In a robot's arm, one actuator's output carries the next actuator at a right angle. Design the link between them. Datum: centre of the carried actuator's front face, z forward along its output.

Carried actuator: 57 mm across, 52 long toward −z, pilot 38 mm, six M3 threads on a 50 mm circle. Over that face, the following link turns from z = 8 upward. From a radius of 41 mm outward its foot, 38 mm wide, hangs down beside the carried actuator; at the elbow's full bend the middle of that foot is 56° from the carrying output's axis.

Carrying output: its face is at y = −53, its axis crosses the carried one at z = −20. Flange 35 mm, six M3 on a 27 mm circle, two 3 mm pins. At the shoulder, screw heads around it stand 2 mm proud of its face. At the elbow, the flat end of the upper arm takes the output's place, with the same pattern of threads and pins.

Each actuator gives 27 N m at peak, in both directions. Every gram here is carried at arm's length. Indoors. 200 a year for shoulders and elbows.

Two faces at a right angle make an angle piece: a round plate that holds one actuator, and a foot on the other's output. I mill it in one piece, so the two axes cross where they should.

The plate has a radius of 29.5 mm and is 7 mm thick, 1 mm short of the link that turns above it. Counterbores 3 mm deep sink the M3 heads flush and leave 4 mm under them.

The foot is 5 mm thick and 44 wide. A 35 mm boss holds it 3 mm off the output, 1 mm clear of the screw heads. The carried drive's 27 N m twists this thin foot: 27,000/(0.31 × 44 × 5²) = 79 MPa in shear. 6061-T6 would bear that with less than twice in hand. 7075-T6 doubles the margin at the same weight, which suits a load that reverses. A 3 mm fillet inside the corner eases the stress.

CAD program (build123d, mm):

```python
"""Arm mount. Holds the shoulder roll or the elbow actuator; z = 0 is that actuator's front face."""

import math
from build123d import *

CLEAR = {3: 3.4, 4: 4.5, 5: 5.5, 8: 9}
COUNTERBORE = {3: 6, 4: 7.5, 5: 9}
LEAD_IN = 0.5
PILOT_PLAY = 0.06
PIN_PLAY = 0.03
R_BLEND = 7
SMALL_PILOT_D = 38
SMALL_FLANGE_D = 35
SMALL_MOUNT_PCD, SMALL_OUT_PCD, SMALL_PIN_D, SMALL_PLATE, SMALL_BOSS, SMALL_CENTRE_D = 50, 27, 3, 4, 3, 14
MOUNT_R, MOUNT_W, MOUNT_T, MOUNT_REACH, MOUNT_OFFSET, MOUNT_CORNER, FOOT_T = 29.5, 44, 7, 53, 20, 8, 5
ARM_FILLET = 3
DOWN, UP = (Align.CENTER, Align.CENTER, Align.MAX), (Align.CENTER, Align.CENTER, Align.MIN)
FLIP = Rot(180, 0, 0)
SUB = Mode.SUBTRACT


def polar(r, angle):
    return r * math.cos(math.radians(angle)), r * math.sin(math.radians(angle))


def bolt_circle(pcd, count, phase=0):
    return [polar(pcd / 2, phase + 360 * k / count) for k in range(count)]


def facing(origin, z, x):
    return Plane(origin, x_dir=x, z_dir=z).location


SMALL_MOUNT = bolt_circle(SMALL_MOUNT_PCD, 6)
SMALL_OUT, SMALL_PINS = bolt_circle(SMALL_OUT_PCD, 6), bolt_circle(SMALL_OUT_PCD, 2, 90)


def holes(d, depth, points=((0, 0),), z=0, face=Location()):
    with Locations(*[face * Pos(x, y, z) for x, y in points]):
        Cylinder(d / 2, depth, align=DOWN, mode=SUB)


def seat(d, depth, z=0, face=Location()):
    """A bore with a lead-in."""
    holes(d, depth, z=z, face=face)
    with Locations(face * Pos(0, 0, z)):
        Cone(d / 2 - LEAD_IN, d / 2 + LEAD_IN, 2 * LEAD_IN, align=DOWN, mode=SUB)


def outline(points, radius=0):
    """A polygon with rounded corners; radius is one for all, or one for each."""
    with BuildSketch() as sketch:
        with BuildLine():
            Polyline(*points, close=True)
        make_face()
        for (x, y), r in zip(points, radius if isinstance(radius, list) else [radius] * len(points)):
            if r:
                fillet(sketch.vertices().sort_by_distance((x, y, 0))[0], r)
    return sketch.sketch


def pocket(shape, depth, z=0, face=Location()):
    extrude(face * Pos(0, 0, z) * shape, depth, dir=-Plane(face).z_dir, mode=SUB)


def small_mounting(face, thickness=SMALL_PLATE):
    seat(SMALL_PILOT_D + PILOT_PLAY, thickness, face=face * FLIP)
    holes(CLEAR[3], thickness, SMALL_MOUNT, thickness, face)
    if thickness > SMALL_PLATE:
        holes(COUNTERBORE[3], thickness - SMALL_PLATE, SMALL_MOUNT, thickness, face)


def small_hub(face, height, grip=None):
    """The boss and holes for a small output; face is the output's."""
    with Locations(face):
        Cylinder(SMALL_FLANGE_D / 2, SMALL_BOSS, align=UP)
    holes(CLEAR[3], height, SMALL_OUT, height, face)
    holes(SMALL_PIN_D + PIN_PLAY, height, SMALL_PINS, height, face)
    holes(SMALL_CENTRE_D, height, z=height, face=face)
    if grip:
        holes(COUNTERBORE[3], height - grip, SMALL_OUT, height, face)


def blended(sketch, radius, centre):
    """The corners of a sketch that lie on a circle about (0, centre)."""
    return [v for v in sketch.vertices() if abs(math.hypot(v.X, v.Y - centre) - radius) < 0.01 and abs(v.Y - centre) > 1 and abs(v.X) > 1]


def foot_face(reach, offset):
    """The output face under an angle piece's foot, which lies toward -y."""
    return facing((0, -reach, -offset), (0, 1, 0), (1, 0, 0))


def angle_piece(radius, width, low, high, reach, offset, corner):
    """A round plate from low to high, whose neck bends into a round foot on an output."""
    sole = SMALL_BOSS - reach
    with BuildSketch(mode=Mode.PRIVATE) as plan:
        Circle(radius)
        with Locations((0, sole / 2)):
            Rectangle(width, -sole)
        fillet(blended(plan, radius, 0), R_BLEND)
    extrude(Pos(0, 0, high) * plan.sketch, high + offset + width / 2, dir=(0, 0, -1))
    far = -offset - width
    side = [(radius + 1, high), (sole, high), (sole, far), (sole + FOOT_T, far), (sole + FOOT_T, low), (radius + 1, low)]
    extrude(Plane.YZ * outline(side, [0, corner, 0, 0, ARM_FILLET, 0]), radius + 1, both=True, mode=Mode.INTERSECT)
    with BuildSketch(mode=Mode.PRIVATE) as corners:
        with Locations((0, width / 2)):
            Rectangle(width + 2, width)
        Circle(width / 2, mode=SUB)
    pocket(corners.sketch, reach, reach, foot_face(reach, offset))
    small_hub(foot_face(reach, offset), SMALL_BOSS + FOOT_T)


with BuildPart() as mount:
    angle_piece(MOUNT_R, MOUNT_W, 0, MOUNT_T, MOUNT_REACH, MOUNT_OFFSET, MOUNT_CORNER)
    small_mounting(Location(), MOUNT_T)

result = mount.part
```
